Two legs of a moving bridge are tied together by a 60 mm square steel tube with a 3 mm wall, and this part joins each end of that tube to a leg. Measured from the tube's axis, the leg offers four M8 threads, 50 mm to either side and 20 mm above and below; its flat face ends 72 mm to one side, and 41 mm above the axis a cap plate begins. If the rails gave no help, the legs would pull on the tube with 3 kN. The joint must come apart for shims, and 24 parts are needed a year.

A flat S235 plate welded to the tube's end does the job. It is laser-cut with its four 9 mm holes, so nothing is left to drill.

The outline is 130 x 72 mm. That leaves 15 mm from hole centre to edge, 6 mm above and below the tube for the weld, and stays inside the leg's flat and below the cap. The M8 heads, 13 mm wide, clear the tube's sides by 13.5 mm, enough for a key.

The thickness follows from the pull. Two screws on each side carry 1.5 kN at 20 mm from the tube's wall, so the plate bends with 30 N m. At 8 mm that is 30000/768 = 39 MPa; at 4 mm it would be 156 MPa, and the plate would also warp more under the weld. The corners are rounded to 6 mm.

The model, in build123d:

```python
"""Brace flange, drawn lying flat: Z runs along the tube's axis, and the brief's height is along Y."""

from build123d import *

RIGHT = (1, 0, 0)
BACK = (0, 1, 0)
UP = (0, 0, 1)
BOTH = (-1, 1)
CLEAR = {3: 3.4, 4: 4.5, 5: 5.5, 6: 6.6, 8: 9, 10: 11}
FLANGE = (130, 72, 8)
FLANGE_BOLTS = (100, 40)


def grid(a, b, centre=(0, 0)):
    return [(centre[0] + i * a / 2, centre[1] + j * b / 2) for i in BOTH for j in BOTH]


def level(spots, z):
    return [(x, y, z) for x, y in spots]


def at(point, z_dir=UP, x_dir=None):
    return Location(Plane(origin=point, x_dir=x_dir or (BACK if abs(tuple(z_dir)[0]) > 0.5 else RIGHT), z_dir=z_dir))


def boss(d, length, spots, way=UP, mode=Mode.ADD):
    """Round bosses on the part being built, from each spot along a way."""
    with Locations(*[at(p, way) for p in spots]):
        Cylinder(d / 2, length, align=(Align.CENTER, Align.CENTER, Align.MIN), mode=mode)


def holes(d, depth, spots, way=UP):
    boss(d, depth, spots, way, Mode.SUBTRACT)


t = FLANGE[2]
hole = CLEAR[8]

with BuildPart() as flange:
    with BuildSketch():
        RectangleRounded(*FLANGE[:2], 6)
    extrude(amount=t)
    holes(hole, t, level(grid(*FLANGE_BOLTS), 0))

result = flange.part
```
